Each of the four wheels of a combat robot needs a live axle: four a year. Distances run outward from the middle of the inner bearing. The outer bearing's middle is at 160.3 mm and the wheel's at 122.2 mm; the chain sprocket's teeth are centred at 35.3 or 59.1 mm. Both bearings have 20 mm bores and inner rings 31 mm long, at −18.3 to 12.7 and 142 to 173 mm. The inner ring is clamped by set screws. The outer one must turn with the axle, yet slide off sideways with its rail for service. Sprocket and wheel hub have 20 mm bores with 6 mm keyways. The axle passes on up to 60 N·m, with 1.64 kN of chain pull, and a straight landing puts 2.9 kN on the wheel. There is free room from −28 to 190 mm, with dust and metal chips about.

The bearings fix the diameter at 20 mm, so the question is whether plain steel will do. The landing bends the axle by 2.9 kN × 122.2 × 38.1 / 160.3 mm = 84 N·m at the wheel. With a keyway 6 wide and 3.5 deep, about 642 mm³ of section modulus is left, and the stress is 131 MPa; chain pull and torque raise it to about 160. C45 carries that without heat treatment.

Ground bar to h7 already fits the bearings, so the lathe only faces it to 196 mm and chamfers the ends by 1 mm. The keyway is milled in V-blocks. It starts 33 mm outside the inner bearing's middle, so that bearing's set screws grip full round bar. From there one slot serves the sprocket and the hub, and it runs out through the outer end. A dog-point screw in the outer bearing's ring can then drive in the slot and still slide off. Oil keeps rust away.

The part in build123d (millimetres):

```python
"""Axle, along z from its inner end, which lies at -20.7 mm from the inner bearing's middle.
AXLE_Y and AXLE_KEY_Y, the places of that end and of the key's middle, count from the robot's centre line."""

from build123d import *

SHAFT_D = 20
KEY = 6
KEY_DEPTH = 3.5
AXLE_Y, AXLE_L, AXLE_KEY_L, AXLE_KEY_Y = 190, 196, 100, 294
LOW = (Align.CENTER, Align.CENTER, Align.MIN)


def axle_keyway():
    """x = 0 is the middle of the key. The keyway runs out at the outer end, for the dog that drives the outer bearing's ring."""
    with BuildSketch() as slot:
        with Locations((-AXLE_KEY_L / 2, 0)):
            SlotOverall(AXLE_Y + AXLE_L - AXLE_KEY_Y + AXLE_KEY_L / 2 + KEY, KEY, align=(Align.MIN, Align.CENTER))
    return slot.sketch


with BuildPart() as axle:
    Cylinder(SHAFT_D / 2, AXLE_L, align=LOW)  # h7, for UCFL204 units
    chamfer(axle.edges().filter_by(GeomType.CIRCLE), 1)
    with BuildSketch(Plane((SHAFT_D / 2, 0, AXLE_KEY_Y - AXLE_Y), x_dir=(0, 0, 1), z_dir=(1, 0, 0))):
        add(axle_keyway())
    extrude(amount=-KEY_DEPTH, mode=Mode.SUBTRACT)

result = axle.part
```
